A talking figure's eye, seen from half a metre. Positions are in mm from the eye's centre.

- It turns 35° each way about an upright axis, on a shelf whose top is 12 below the centre. A 2.9 tapping screw comes up through the shelf on that axis and reaches 5.8 into the eye. It draws a brass bush, 5 across, tight against the eye; the bush turns in the shelf and stands 0.1 above it.
- An acrylic iris, a cap 13.9 across and 2 deep with a flat back, forms the front of the eye.
- A linkage bar runs behind, from 2.9 above the centre upward. It is pinned 16 behind the axis by a 2.2 tapping screw from above, and reaches to 12.5 behind the axis. It turns on a brass bush, 4 across, which that screw draws tight on the eye, 2.8 above the centre. It pulls with up to 11 N.
- Eyelids sweep a sphere of 13.8 radius in front and above.
- The visible part must be white and smooth.
- 600 a year.

The iris sets the ball. A cap 13.9 mm across and 2 mm deep belongs to a 26 mm sphere, which leaves 0.8 mm under the lids. A flat 11 mm in front of the centre takes the iris, so the surface runs on without a step.

I cut two more flats. The one underneath, at 11.9 mm, sits on the pivot's bush and so clears the shelf by 0.1 mm. The one behind, at 11 mm, clears the linkage bar, which would touch the full sphere.

An arm 6 mm wide and 5.5 mm deep reaches back to the pin. Its top is 2.8 mm above the centre, where it meets the bar's bush 0.1 mm under the bar, and has a 1.7 mm pilot hole. The pivot screw gets a 2.3 mm pilot, 8 mm deep.

Ball, arm and flats are one piece, printed in white resin: smooth enough for the visible front, and with no tool to pay for at 600 a year.

The part in CadQuery (millimetres):

```python
"""Eyeball."""

import cadquery as cq

EYE_D = 26
IRIS_AT = 11
EYE_ARM = 16
EYE_SEAT = 12
MICRO_HORN = 14.8
PILOT = {3: 2.3, 2: 1.7}  # for tapping screws 2.9 and 2.2
BUSH_PLAY = 0.2
UP = (True, True, False)

arm_top = MICRO_HORN - EYE_SEAT
eye = cq.Workplane("XY").sphere(EYE_D / 2).rotate((0, 0, 0), (0, 0, 1), 90)
eye = eye.intersect(  # flats for the iris, the tie bar and the shelf
    cq.Workplane("XY", origin=(0, 0, BUSH_PLAY / 2 - EYE_SEAT))
    .box(EYE_D + 1, 2 * IRIS_AT, EYE_D + 1, centered=UP)
)
arm = (
    cq.Workplane("XY", origin=(0, 0, arm_top))
    .moveTo(0, EYE_ARM - 4)
    .slot2D(2 * 4 + 6, 6, 90)
    .moveTo(0, EYE_ARM)
    .circle(PILOT[2] / 2)
    .extrude(-5.5)
)
eye = eye.union(arm)
eye = eye.cut(cq.Workplane("XY", origin=(0, 0, -EYE_SEAT)).circle(PILOT[3] / 2).extrude(8))

result = eye
```
